Rain running down a robot's telescopic mast must not get into the hull below. The moving tube is 35 mm square with 4 mm corner radii, anodised, and slides 450 mm at up to 25 mm/s. It comes out through a fixed nylon guide, whose top is a flat flange 54 mm square with a 35.6 mm square opening on the same centre. The wiper is bonded onto that flange and has to follow 0.3 mm of side play in the guide. Traces of oil and 0 to 40 °C are to be expected. Quantity: 12 a year.

A flat rubber ring does this without a moulded lip, and 12 a year can be knife-cut from sheet. NBR stands the oil.

The opening is 34 mm square, 0.5 mm a side smaller than the tube, so it still touches on the far side when the tube moves over by its 0.3 mm of play. Its corners have a 3.5 mm radius, which keeps the same 0.5 mm of grip round the tube's 4 mm corners; a sharp corner would leave a gap there.

The sheet is 2 mm thick. Its edge overhangs the guide's opening by only 0.8 mm, too little to bend at that thickness: glued right up to the opening, it would just be squeezed and drag hard on the tube. So the glue goes on the outer 5 mm only, and the inner 5 mm stays free to lift and bend with the tube. The outside matches the 54 mm flange, with 2 mm off the corners, so there are 9 mm or more of width on the flange all round, enough for the 5 mm of glue and for the free edge to rest on.

The part in CadQuery (millimetres):

```python
"""Mast wiper."""

import cadquery as cq

MAST_OUTER = 56
MAST_INNER = 35
WIPER_T = 2
WIPER_GRIP = 0.5

opening = (
    cq.Workplane("XY")
    .rect(MAST_INNER - 2 * WIPER_GRIP, MAST_INNER - 2 * WIPER_GRIP)
    .extrude(WIPER_T)
    .edges("|Z")
    .fillet(4 - WIPER_GRIP)
)

wiper = (
    cq.Workplane("XY")
    .rect(MAST_OUTER - 2, MAST_OUTER - 2)
    .extrude(WIPER_T)
    .edges("|Z")
    .chamfer(2)
    .cut(opening)
)

result = wiper
```
